Subject: piston rod for a compact air cylinder, 20,000 a year, indoor use.

Zero is the front face of a spacer that the rod must clamp. Behind it lie the 7 mm spacer and the 8.1 mm piston, both with 8 mm bores. The piston's bore ends in a 90 degree countersink, 10.5 mm wide, in a pocket 1.2 mm deep. Nothing may stand out of that pocket. The stack is never taken apart.

In front, the rod slides and turns in a 12 mm bearing. Retracted, its seal ends at 49.3 mm, the cylinder's face at 52 mm and the tip at 57 mm. Air pushes the bearing and its seal 0.2 to 0.4 mm further forward. The tip takes an M6 screw, 12 mm deep, while a 10 mm spanner, 4.5 mm thick, holds the rod. The seal goes on over the tip.

Loads are 491 N pushing, 378 N pulling, and an estimated 2.9 kN pull at the front stop.

Stainless 304 needs no plating against rust and is ductile enough to form, which suits a stack that never comes apart. The rod is turned, and its 11.95 mm running face is ground for the seal.

A 7.95 mm spigot passes through spacer and piston. Its end is bored to 5 mm, so that it flares into the countersink under a force that the aluminium bears. The flare ends 0.35 mm inside the pocket. The tube's 30 mm² carry the blow at 97 MPa on average. Local stress in the flare is higher, and needs a cycle test.

The flats are 10 mm apart and 5.5 mm long, of which 4.7 mm is truly flat for the spanner. They run out in 30 degree ramps, which lift the seal onto the full diameter without cutting it. The ramps end about 0.5 mm outside the seal when the rod is retracted without air. Under air the seal moves forward, and only 0.1 to 0.3 mm is left.

The model, in CadQuery:

```python
"""Rod."""

import math
import cadquery as cq

STROKE = 40
PLAY = 0.05  # in reamed bores, off the shaft
EDGE = 0.3  # broken edges
LEAD_ANGLE = 30  # the ramps that seals pass
LEAD_SLOPE = math.tan(math.radians(LEAD_ANGLE))
TAP_LEAD = 1.5  # pitches that a tap runs on past the full thread
DRILL_POINT = 140
BODY_LENGTH = 32.5 + STROKE
PLATE_Z = 1.4
PLATE_THICK = 4  # of the cylinder's rear plate, which stops the piston
PISTON_Z = PLATE_Z + PLATE_THICK
PISTON_LENGTH = 8.1
RIVET_POCKET = 1.2
RIVET_D = 10.5  # of the 90 degree countersink, and of the rod's end that is flared into it
RIVET_BEND_R = 1
SPIGOT_BORE = 8
RIVET_SINK = (RIVET_D - SPIGOT_BORE) / 2
SPIGOT_D = SPIGOT_BORE - PLAY
SPACER_Z = PISTON_Z + PISTON_LENGTH
SPACER_LENGTH = 7
ROD_Z = SPACER_Z + SPACER_LENGTH
ROD_BORE = 12
ROD_D = ROD_BORE - PLAY
ROD_OUT = 5
ROD_LENGTH = BODY_LENGTH + ROD_OUT - ROD_Z
ROD_TIP_CHAMFER = 0.5
ROD_FLATS = 10  # for a 10 mm spanner
ROD_FLAT_LENGTH = 5.5  # 4.7 is flat, for a spanner 4.5 thick; the ramps end outside the rod seal
ROD_RAMP_R = 3
ROD_THREAD = 6
ROD_PITCH = 1
ROD_SINK = 6.6
ROD_THREAD_DEPTH = 12
ROD_TAPPED = ROD_THREAD_DEPTH + TAP_LEAD * ROD_PITCH
ROD_DRILLED = 16
SPIGOT_LENGTH = SPACER_LENGTH + PISTON_LENGTH - RIVET_POCKET - RIVET_SINK
RIVET_BORE = 5  # the spigot's end is hollow, so that it flares under a force that the piston bears
RIVET_FLOOR = 1  # the hollow runs so far past the countersink
RIVET_FLOOR_Z = RIVET_FLOOR - SPIGOT_LENGTH
RIVET_RIM = 1.2  # the wall at the rim, as flared
RIVET_STOCK = 2.3  # the straight length that gives the flare


def half_section(*corners):
    """A section to revolve about Z, through corners given as (diameter, z)."""
    return cq.Workplane("XZ").polyline([(d / 2, z) for d, z in corners]).close()


def point_length(drill_d):
    return drill_d / 2 / math.tan(math.radians(DRILL_POINT / 2))


def tapped_hole(thread, pitch, sink, depth, drilled):
    """A countersunk blind thread with its tap drill, from the origin toward -Z."""
    core = thread - pitch
    return half_section((0, 0), (sink, 0), (thread, (thread - sink) / 2), (thread, -depth), (core, -depth),
                        (core, -drilled), (0, -drilled - point_length(core))).revolve()


def rod_flat():
    """The cut for one spanner flat, with the ramp that the rod seal rides up."""
    foot = ROD_LENGTH - ROD_FLAT_LENGTH
    return (
        cq.Workplane("YZ", origin=(-ROD_D, 0, 0))
        .moveTo(ROD_FLATS / 2, ROD_LENGTH)
        .lineTo(ROD_FLATS / 2, foot)
        .lineTo(ROD_BORE / 2, foot - (ROD_BORE - ROD_FLATS) / 2 / LEAD_SLOPE)
        .lineTo(ROD_BORE / 2, ROD_LENGTH)
        .close()
        .extrude(2 * ROD_D)
        .edges(cq.selectors.NearestToPointSelector((0, ROD_FLATS / 2, foot)))
        .fillet(ROD_RAMP_R)
    )


def flare():
    """The rod's hollow end, spread into the piston's countersink."""
    rim_z, rim = -SPIGOT_LENGTH - RIVET_SINK, RIVET_RIM / math.sqrt(2)
    outer, inner = [
        [(d / 2, RIVET_FLOOR_Z), (d / 2, z + r - d / 2), (r, z)]
        for d, r, z in ((SPIGOT_D, RIVET_D / 2, rim_z), (RIVET_BORE, RIVET_D / 2 - rim, rim_z - rim))
    ]
    bends = (outer[1][1], inner[1][1])
    return (
        cq.Workplane("XZ")
        .polyline(outer + inner[::-1])
        .close()
        .revolve()
        .edges("%CIRCLE")
        .filter(lambda e: any(abs(e.Center().z - z) < 1e-4 for z in bends))
        .fillet(RIVET_BEND_R)
    )


riveted = True

thread = tapped_hole(ROD_THREAD, ROD_PITCH, ROD_SINK, ROD_TAPPED, ROD_DRILLED)
spigot = half_section((0, 0), (SPIGOT_D, 0), (SPIGOT_D, RIVET_FLOOR_Z), (RIVET_BORE, RIVET_FLOOR_Z),
                      (0, RIVET_FLOOR_Z + point_length(RIVET_BORE))).revolve()
if riveted:
    end = flare()
else:
    end = (
        cq.Workplane("XY", origin=(0, 0, -SPIGOT_LENGTH - RIVET_STOCK))
        .circle(SPIGOT_D / 2)
        .circle(RIVET_BORE / 2)
        .extrude(RIVET_STOCK + RIVET_FLOOR)
        .faces("<Z")
        .edges(cq.selectors.RadiusNthSelector(-1))
        .chamfer(EDGE)
    )
flat = rod_flat()

result = (
    cq.Workplane("XY")
    .circle(ROD_D / 2)
    .extrude(ROD_LENGTH)
    .faces(">Z")
    .edges()
    .chamfer(ROD_TIP_CHAMFER)
    .union(spigot)
    .union(end)
    .cut(flat)
    .cut(flat.mirror("XZ"))
    .cut(thread.translate((0, 0, ROD_LENGTH)))
)
```
